Body of a mains-powered microtube centrifuge; 10,000 a year; 5 to 40 °C, ethanol wipes. Datum: rotor axis (+y rear), heights above bench, mm.
- Lid: 142 rim seats at 46; at the rear it is cut away up to 51 over x ±38.5, to clear the hinge ridge. Hinge axis y 70, height 46; 3 mm knurled pins reach in to x ±33, between arms at ±46. Front catch edge: radius 69.06, height 44.6; one finger frees it, under 10 N. Open, it presses 95 N on y 74 at each x ±46 to 60.
- Drive: four grommets, bore 6, heights 35.8 to 45, at (±17, ±28). Stop its corners, radius 22.2, within 1 mm.
- Tubes sweep radius 47, down to 50.
- Splash cover: foot 72 across at 47; screws x ±19.5.
- Switch plunger 2.6 × 6: radius 69.1, bearing 240°. Lid cam: 3 thick, radius 13.5 about hinge, x −47.5.
- Rear cutouts at height 27: 27.2 × 31.2, x −10; 19.2 × 13, x 17.
- Base plate top 10.9; 3.5 mm screws (±58.5, 64.5), (0, −43).
- Spills stay out.

Mains parts sit inside, so the body is flame-retardant ABS, injection moulded with 2 mm walls, draft and cored bosses.

The bowl's floor is at 47 mm, 3 mm under the lowest tube. It has no hole outside a 7 mm collar. The collar's 23 mm inner radius also stops the drive's corners after 0.8 mm. The cover's screw lugs are inside it, and a ridge centres the cover's rim.

The latch is part of the wall: a leaf 18.6 mm wide and 0.8 mm thick, thickening to 1.35 mm at the tab, freed by round-ended slits. Its pointed barb reaches radius 69.6 mm and so catches by 0.54 mm. A pad under the tab meets the notch's sill and limits the bending. This leaf is the piece to life-test.

The pin holes are 2.95 mm for a press fit and open at both ends, so a pin can be driven on through to change the lid. It comes out inside the housing, so unplug the machine and take the base off first, or a loose steel pin is left among the mains parts. A wall beside the cam's slot keeps drips from the inlet.

The model, in CadQuery:

```python
"""Housing."""

import cadquery as cq
from math import cos, radians, sin, sqrt, tan

wall = 2
body_r, body_z, body_draft, side_angle, rear_y, corner_r = 76, 7, 6, 5, 74, 7
seat_z, slope_y, slope_angle, edge_r = 46, 25, 6, 0.8
inside_r, blend_r = 1.2, 0.5  # round the corners between the walls; the smaller on the splash wall and the shoulders
deck_r, deck_z, riser_draft = 67, 55, 8
dish_r, floor_r, floor_z = 53, 46.5, 47
collar_r, collar_h = 23, 7  # keeps spills in the dish and stops the swaying drive
ridge_x, ridge_y = 45.7, 60
hinge_y = 70
knuckle_r = 4
pin_l = 28
pin_hole = 2.95
pin_hole_x = 30
leaf_w, leaf_t, leaf_z, notch_x, notch_z = 18.6, 0.8, 53.8, 14, 38.8  # the notch's sill stops the tab
slit_w = 1
tab_y = -82
tab_z = 41.8
tab_t = 2.4
barb_r = 69.6
barb_z = 45.2
barb_h = 2.6
leaf_foot_r, stop_w, stop_l, stop_h = 67.3, 8, 5.8, 0.75  # the leaf thickens toward the tab; a pad under the tab meets the sill
rib_angles = (15, 50, 85)  # ribs that stand on the base plate
splash_x = -36  # wall between the lobe's slot and the mains side
panel_z, inlet_x, rocker_x = 27, -10, 17
inlet_cutout, rocker_cutout = (27.2, 31.2), (19.2, 13)  # IEC 60320 C14 snap-in inlet with fuse drawer, 21 x 15 rocker
arm_x0 = 46
lobe_r, lobe_t = 13.5, 3
cover_r, cover_top_r, cover_h = 36, 22.5, 14
cover_t = 1.6
cover_screw_x = 19.5
lug_h = 4
lug_z = floor_z + lug_h - wall
sheet_t = 1.21
mount_x = 17
mount_y = 28
grommet_lip = 4
grommet_h = sheet_t + 2 * grommet_lip
grommet_z = floor_z - wall - grommet_h
mounts = [(i * mount_x, j * mount_y) for i in (-1, 1) for j in (-1, 1)]
skin_t = 2
plate_t = 1.9
plate_z = body_z + skin_t
plate_top = plate_z + plate_t
base_screws = [(-58.5, 64.5), (58.5, 64.5), (0, -43)]
plunger_angle = 240
plunger_r = 69.1
plunger_w = 6
plunger_t = 2.6
guide_z = 39.5


def turned(*profile, arc=360, towards=0):
    """A profile of (radius, height) revolved about Z, over an arc that is centred on a bearing."""
    ring = cq.Workplane("XZ").polyline(profile).close().revolve(arc, (0, 0, 0), (0, 1, 0))
    return ring.rotate((0, 0, 0), (0, 0, 1), towards - arc / 2)


def prism(x, y, z, width, depth, height, draft=1):
    """A block that narrows from its face at z, upward or downward."""
    if draft < 0:  # widens instead: drawn from its far, larger face to keep the corners sharp
        spread = 2 * abs(height) * tan(radians(-draft))
        return prism(x, y, z + height, width + spread, depth + spread, -height, -draft)
    face = cq.Workplane(cq.Plane((x, y, z), (1, 0, 0), (0, 0, height)))
    return face.rect(width, depth).extrude(abs(height), taper=draft)


def turn(part, angle):
    return part.rotate((0, 0, 0), (0, 0, 1), angle)


def trim(part, plane):
    """Cut off what lies above the plane."""
    return part.cut(cq.Workplane(plane).rect(400, 400).extrude(200))


def side_x(inset, y):
    return (body_r - inset - y * sin(radians(side_angle))) / cos(radians(side_angle))


def plan(inset, back):
    """The round front, tangent sides and square rear."""
    r = body_r - inset
    x, y = r * cos(radians(side_angle)), r * sin(radians(side_angle))
    return (
        cq.Workplane("XY", origin=(0, 0, body_z))
        .moveTo(-x, y)
        .threePointArc((0, -r), (x, y))
        .lineTo(side_x(inset, back), back)
        .lineTo(-side_x(inset, back), back)
        .close()
    )


def riser(inset):
    foot, top = notch_z - 4, deck_z - inset
    radius = lambda z: deck_r - inset + (deck_z - z) * tan(radians(riser_draft))
    return turned((0, foot), (radius(foot), foot), (radius(top), top), (0, top))


def housing_form(inset):
    """The solid form of the housing, inset from its outside."""
    round_r = inside_r if inset else edge_r
    rear = cq.Plane((0, rear_y - inset, panel_z), normal=(0, 1, 0.012 if inset else 0))
    slope = cq.Plane((0, slope_y, seat_z - inset), normal=(0, tan(radians(slope_angle)), 1))

    form = plan(inset, rear_y + 15).extrude(seat_z - inset - body_z, taper=body_draft)
    form = trim(form, rear).faces(">Y").edges("<X or >X").fillet(corner_r - inset)
    # round the rim of the seat and the slope, but not the line between them
    form = (
        trim(form, slope)
        .edges()
        .filter(lambda e: e.Center().z > seat_z - inset - 6 and abs(e.Center().y - slope_y) > 0.1)
        .fillet(round_r)
    )

    ridge = prism(
        0, ridge_y + 10, seat_z + knuckle_r - inset, 2 * (ridge_x - 0.1 - inset), 20 - 2 * inset, -12, -0.6
    )
    ridge = (
        trim(ridge, rear)
        .faces(">Z").edges(">Y").fillet(knuckle_r - inset)
        .faces(">Z").edges("<Y").fillet(2.5 - inset)
    )
    form = form.union(ridge).union(riser(inset))
    if not inset:
        # the long ellipses are where the riser meets the slope
        form = form.edges("%ELLIPSE").filter(lambda e: e.Length() > 20).fillet(blend_r)
    shift = inset / 2
    dish = turned(
        (0, floor_z - inset),
        (floor_r + shift, floor_z - inset),
        (dish_r + shift, deck_z - inset),
        (0, deck_z - inset),
    )
    return form.cut(dish).edges(">Z").fillet(round_r)


def pilot(d, z0, z1):
    """The cored hole for a thread-forming screw of size d."""
    return turned((0, z0), (0.41 * d, z0), (0.41 * d - (z1 - z0) * 0.009, z1), (0, z1))


def screw_boss(d, z0, z1):
    return turned((0, z0), (d + 0.1, z0), (d + 0.1 + (z1 - z0) * 0.01, z1), (0, z1))


ceiling, bite_z = floor_z - wall, plate_top + 15
shoulder = seat_z - wall - (base_screws[0][1] - slope_y) * tan(radians(slope_angle))


def at_splash_root(edge):
    """Whether the splash wall meets the shell at this edge, up at the ceiling or down the rear."""
    box, centre = edge.BoundingBox(), edge.Center()
    return (
        box.xmin > splash_x - 1
        and box.xmax < splash_x + 1
        and box.zmax > ceiling
        and (centre.z > ceiling or centre.y > rear_y - 30)
    )


# splash wall with a round root, cheeks of the latch notch, plunger guide, pin lugs and ribs
splash_h = deck_z - plate_top
splash_spread = 2 * splash_h * tan(radians(0.5))
splash = (
    cq.Workplane("XY", origin=(splash_x, rear_y - 18, plate_top))
    .rect(1, 36)
    .workplane(offset=splash_h)
    .rect(1 + splash_spread, 36 + splash_spread)
    .loft()
)
hollow = housing_form(wall).cut(splash).edges().filter(at_splash_root).fillet(blend_r)
hollow = hollow.cut(prism(0, -71, seat_z, 2 * notch_x - 1, 10, notch_z - seat_z))
guide = prism(plunger_r + 1, 0, seat_z + 4, plunger_t + 5.6, plunger_w + 3.6, guide_z - seat_z - 4)
hollow = hollow.cut(turn(guide, plunger_angle))
for side in (-1, 1):
    hollow = hollow.cut(prism(side * (ridge_x - 7.5), hinge_y + 0.5, seat_z + 3, 14, 7, -6))
    for angle in rib_angles:
        hollow = hollow.cut(turn(prism(0, -72, plate_top, 1, 5, seat_z - plate_top, -0.5), side * angle))
housing = housing_form(0).cut(hollow)

# ridge that centres the cover and closes its rim, and collar round the motor
cover_slope = (cover_r - cover_top_r) / cover_h
rim_r = cover_r - (cover_t + 0.05) * sqrt(1 + cover_slope ** 2)
housing = housing.union(
    turned(
        (cover_r - 5, floor_z),
        (rim_r, floor_z),
        (rim_r - 1.6 * cover_slope, floor_z + 1.6),
        (cover_r - 4.9, floor_z + 1.6),
    )
)
housing = housing.union(
    turned((0, ceiling), (collar_r + 2, ceiling), (collar_r + 1.8, floor_z + collar_h), (0, floor_z + collar_h))
)
housing = (
    housing.edges("%CIRCLE")
    .filter(
        lambda e: abs(e.Center().z - floor_z) < 0.01
        and min(abs(e.radius() - r) for r in (collar_r + 2, floor_r)) < 0.1
    )
    .fillet(inside_r)
)
housing = housing.cut(
    turned(
        (0, ceiling),
        (collar_r + 0.1, ceiling),
        (collar_r, floor_z + lug_h),
        (collar_r + 0.05, floor_z + collar_h),
        (0, floor_z + collar_h),
    )
)

# spigots for the drive's grommets, and bosses for the base that are counterbored up to their pilots
for x, y in mounts:
    housing = housing.union(screw_boss(2.9, grommet_z, ceiling + 1).translate((x, y, 0)))
    housing = housing.cut(pilot(2.9, grommet_z, ceiling + 0.4).translate((x, y, 0)))
for (x, y), top in zip(base_screws, (shoulder, shoulder, ceiling)):
    counterbore = turned((0, plate_top), (2.1, plate_top), (1.95, bite_z), (0, bite_z + 1))
    housing = housing.union(screw_boss(3.5, plate_top, top + 1).translate((x, y, 0)))
    housing = housing.cut(counterbore.translate((x, y, 0)))
    housing = housing.cut(pilot(3.5, bite_z, top + 0.4).translate((x, y, 0)))

# lugs for the cover, inside the collar so that the dish has no hole
lugs = (
    cq.Workplane("XY", origin=(0, 0, lug_z))
    .rarray(2 * cover_screw_x + 1, 1, 2, 1)
    .rect(7.5, 9)
    .rarray(2 * cover_screw_x, 1, 2, 1)
    .circle(1.65)
    .extrude(wall)
)
housing = housing.union(lugs)

# notch in the seat
gap_x = leaf_w / 2 + slit_w
notch = (
    cq.Workplane("XZ")
    .polyline(
        [
            (-gap_x, notch_z),
            (gap_x, notch_z),
            (gap_x, seat_z - notch_x + gap_x),
            (notch_x + 1, seat_z + 1),
            (-notch_x - 1, seat_z + 1),
            (-gap_x, seat_z - notch_x + gap_x),
        ]
    )
    .close()
    .extrude(body_r)
    .cut(riser(0))
)
housing = housing.cut(notch)

# latch leaf: thinned from behind to a round root, freed by round-ended slits, with its tab and barb
relief = (
    trim(riser(leaf_t), cq.Plane((0, 0, leaf_z)))
    .edges(">Z")
    .fillet(wall)
    .intersect(prism(0, -63, notch_z - 1, leaf_w + slit_w, 16, 20))
    .intersect(
        turned((0, notch_z - 1), (leaf_foot_r + 0.1, notch_z - 1), (leaf_foot_r - 0.1, deck_z), (0, deck_z))
    )
)
housing = housing.cut(relief)
slit_top, tab_foot = leaf_z - 0.1, tab_z - tab_t / 2
slits = (
    cq.Workplane("XZ", origin=(0, 4.5 - deck_r, 0))
    .polyline(
        [
            (-gap_x, notch_z),
            (gap_x, notch_z),
            (gap_x, slit_top),
            (leaf_w / 2, slit_top),
            (leaf_w / 2, tab_foot),
            (-leaf_w / 2, tab_foot),
            (-leaf_w / 2, slit_top),
            (-gap_x, slit_top),
        ]
    )
    .close()
    .extrude(10)
    .edges("|Y and >Z")
    .fillet(0.45 * slit_w)
)
housing = housing.cut(slits)
tab = (
    cq.Workplane("XZ", origin=(0, -deck_r - 1, tab_z))
    .rect(leaf_w - 0.2, tab_t)
    .extrude(-tab_y - deck_r - 1, taper=0.6)
    .faces("<Y")
    .edges("<X or >X")
    .fillet(3)
)
stop = (
    cq.Workplane("XZ", origin=(0, -deck_r - 1, tab_foot))
    .rect(stop_w, 2 * stop_h)
    .extrude(stop_l, taper=0.6)
)
housing = housing.union(tab.union(stop))
# the barb is pointed, so the lid can't rest on it; a pull on the lid draws it further in
housing = housing.union(
    turned((deck_r + 0.7, barb_z - 0.4), (barb_r, barb_z), (deck_r + 0.7, barb_z + barb_h), arc=8, towards=-90)
)

# openings for the plunger, the lid's lobe, the inlet and the rocker
plunger_slot = prism(plunger_r, 0, guide_z, plunger_t + 0.4, plunger_w + 0.4, deck_z - guide_z, 0)
housing = housing.cut(turn(plunger_slot, plunger_angle))
housing = housing.cut(
    prism(-arm_x0 - lobe_t / 2 - 0.2, hinge_y - lobe_r / 2 + 0.2, seat_z, lobe_t + 1, lobe_r + 1.6, -8, 0)
)
for x, (width, height) in ((inlet_x, inlet_cutout), (rocker_x, rocker_cutout)):
    housing = housing.cut(cq.Workplane("XY", origin=(x, rear_y, panel_z)).box(width, 3 * wall, height))

# pin holes, open at both ends so that the pins can be driven through, and the recesses on the ridge
for side in (-1, 1):
    housing = housing.cut(
        cq.Workplane("YZ", origin=(side * pin_hole_x, hinge_y, seat_z)).circle(pin_hole / 2).extrude(side * pin_l)
    )
    housing = housing.cut(
        cq.Workplane("XY", origin=(side * (ridge_x - 6.5), hinge_y - 1.5, seat_z + knuckle_r)).box(9, 2.6, 1.8)
    )

result = housing
```
